One long side of this crib unzips and folds down towards the parents' bed. We need the cloth part of that flap.

Heights are from the floor. The fold is at 550, where a tape joins the flap to the fixed band below. The top edge is at 742, on the child's side of the rail that the flap hangs from, and padding is sewn on between 684 and 742. The side is straight for 530 mm, then follows a 164 mm radius round both corners. The zips stand 26° round each corner; their tapes are 10 mm wide.

A mesh sheet is sewn behind the flap and meets the fold tape directly. The parent should see the child through as much of the flap as possible, and the fold has to lie flat when the side is down. The flap carries only the pull of the zips and, when lowered, the light rail. Quantity: 50,000 a year.

Sight comes first, so the cloth is only a border round the mesh: a strip across the top and one down each end.

The top strip is 58 mm high, just the height of the padding sewn to it. The end strips are about 17 mm wide, enough for the 10 mm zip tape and its stitching, and they spread the zip's sideways pull along the edge of the mesh, which carries it across the window.

There is no strip along the bottom. The mesh runs straight into the fold tape, so the fold has one layer less and lies flatter when the side is down.

The material is 1 mm cloth. The panel bends only round upright corners, so it is flat when laid out, about 680 x 192 mm, and is cut in one piece on a steel-rule die. A one-piece border has no seams at its two upper corners, where the zips pull.

CAD program (FreeCAD, mm):

```python
"""Drop panel."""

from math import cos, radians, sin
import FreeCAD as App
import Part
from FreeCAD import Vector

RIM_W = 523
RIM_L = 910
RIM_R = 190
RIM = (20, 35, 6)
CX, CY = RIM_W / 2 - RIM_R, RIM_L / 2 - RIM_R
JOINT = 26
CLOTH = 1
PAD = 5
PAD_IN = RIM[0] + CLOTH
COT_IN = PAD_IN + PAD
COT_TOP = 742
FOLD_Z = 550
WINDOW_TOP = 684
ZIP_BORDER = 6


def plan(inset, z0, z1):
    """The rim's rounded outline, moved in by inset, as a block from z0 to z1."""
    width, length = RIM_W - 2 * inset, RIM_L - 2 * inset
    block = Part.makeBox(width, length, z1 - z0, Vector(-width / 2, -length / 2, z0))
    uprights = [e for e in block.Edges if e.BoundBox.ZLength > 1]
    return block.makeFillet(RIM_R - inset, uprights)


def bed_side(angle, z0, z1):
    """All that lies on the bed's side, up to this angle round its two corners."""
    x, y = -CX - 400 * cos(radians(angle)), CY + 400 * sin(radians(angle))
    outline = Part.makePolygon([
        Vector(-CX, -CY, z0),
        Vector(-CX, CY, z0),
        Vector(x, y, z0),
        Vector(x, -y, z0),
        Vector(-CX, -CY, z0),
    ])
    return Part.Face(outline).extrude(Vector(0, 0, z1 - z0))


def band(inset, thickness, z0, z1, within):
    """Cloth round the cot, within an angle of the bed side."""
    ring = plan(inset, z0, z1).cut(plan(inset + thickness, z0, z1))
    return ring.common(bed_side(within, z0, z1))


panel = band(COT_IN, CLOTH, FOLD_Z, COT_TOP, within=JOINT - 0.2).cut(
    band(RIM[0], 2 * PAD, FOLD_Z, WINDOW_TOP, within=JOINT - ZIP_BORDER)
)

result = panel.removeSplitter()
Part.show(result)
```
